- A screwdriver presses this piece down to open a spring clamp and free a wire.
- Datum: the terminal's flat top; depths are measured down from it.
- The roof is 0.9 mm thick, with a window of 4.6 × 2.58 mm. The guide below is 2.7 mm deep and about 6 mm wide, open at one side for loading.
- A ledge stands 0.9 mm out of the guide's back wall, from 5.1 to 6.6 mm down.
- The spring's toe, sloping at 20°, waits about 18.5 mm down. It must be moved 3 mm, into a metal cage whose top edge is at 19 mm and which is under 5 mm wide inside.
- The spring resists with up to 31 N and returns the piece. A heavy hand presses 80 N at the end of the stroke.
- It must not fall out, and must be easy to spot.
- 160,000 a year.

A small moulding in orange PA6 V0 suits: it slides well, insulates the screwdriver from the spring, and stands out against a dark terminal.

The head is 4.2 × 2.3 mm and sits flush in the window. Below it the stem widens to 5.7 mm, and these shoulders stop under the roof, so the piece cannot leave upward. A neck cut 0.9 mm into its back straddles the ledge. After 3 mm the collar above the neck lands on the ledge, which spares the spring. Contact there is 0.7 × 5.7 mm, so 80 N gives 20 MPa.

The tip narrows to 3.2 mm to enter the cage, while the wider stem stops 0.3 mm above the cage's edge. A cross 0.6 mm deep in the head keeps the blade from slipping. The mould parts down the middle of the piece, and a top slide forms the cross.

CAD program (build123d, mm):

```python
"""Pusher. Z points up; the terminal's flat top, the brief's datum, lies at z = 18.8 (TOP), so a depth is TOP - z."""

from math import cos, radians, tan
from build123d import *

DRAFT = 0.5
RIM = 0.9
TOP = 18.8
FRONT = 24.4
ROOF = TOP - RIM
PUSHER_Y0, PUSHER_Y1, PUSHER_W, CROSS_DEPTH = 12.8, 15.1, 4.2, 0.6
NECK_Y, STEM_W, TIP_Y, TIP_W, STROKE, PLAY = 13.7, 5.7, 14.8, 3.2, 3, 0.2
LEDGE_Z, LEDGE_T = 13.7, 1.5
COLLAR_Z = LEDGE_Z + STROKE + 0.05
BAR_FACE = 19.8
BAR_TOP = -0.2
TOE_ANGLE = 20
EDGE_Z = -1.5


def toe_z(y, depth=0):
    """Height of the clamp spring's flat toe, at a depth under its upper face."""
    return EDGE_Z + (BAR_FACE - y) * tan(radians(TOE_ANGLE)) - depth / cos(radians(TOE_ANGLE))


def outline(*points):
    """A face within these corners, whichever way round they run."""
    face = Face(Wire.make_polygon(points))
    return face if face.normal_at().Z > 0 else Face(Wire.make_polygon(points[::-1]))


def rect(u0, v0, u1, v1):
    return outline((u0, v0), (u1, v0), (u1, v1), (u0, v1))


tip_z, neck_z = toe_z(TIP_Y), LEDGE_Z - LEDGE_T - 0.3
with BuildPart() as pusher:
    # head, neck in which the housing's ledge runs, and stem whose tip bears on the spring's toe
    with BuildSketch(Plane.YZ) as side:
        add(outline((PUSHER_Y1, TOP), (PUSHER_Y0, TOP), (PUSHER_Y0, COLLAR_Z), (NECK_Y, COLLAR_Z), (NECK_Y, neck_z), (PUSHER_Y0, neck_z),
                    (PUSHER_Y0, tip_z + 3.4), (NECK_Y, tip_z + 1.2), (TIP_Y, tip_z), (PUSHER_Y1, tip_z)))
        chamfer(side.vertices().group_by(Axis.Y)[-1], PLAY)
    extrude(amount=STEM_W / 2, both=True, taper=DRAFT)
    # shoulders that stop on the roof; the tip is narrowed to enter the cage
    with BuildSketch(Plane.XZ) as face:
        add([rect(-PUSHER_W / 2, COLLAR_Z, PUSHER_W / 2, TOP), rect(-TIP_W / 2, tip_z, TIP_W / 2, COLLAR_Z),
             rect(-STEM_W / 2, BAR_TOP + STROKE + 0.3, STEM_W / 2, ROOF - 0.05)])
        chamfer(face.vertices().group_by(Axis.Y)[-1], PLAY)
    extrude(amount=-FRONT, mode=Mode.INTERSECT)
    # cross for a screwdriver
    with Locations((0, (PUSHER_Y0 + PUSHER_Y1) / 2, TOP)):
        Box(PUSHER_W - 1.4, 0.8, 2 * CROSS_DEPTH, mode=Mode.SUBTRACT)
        Box(1, PUSHER_W, 2 * CROSS_DEPTH, mode=Mode.SUBTRACT)

result = pusher.part
```
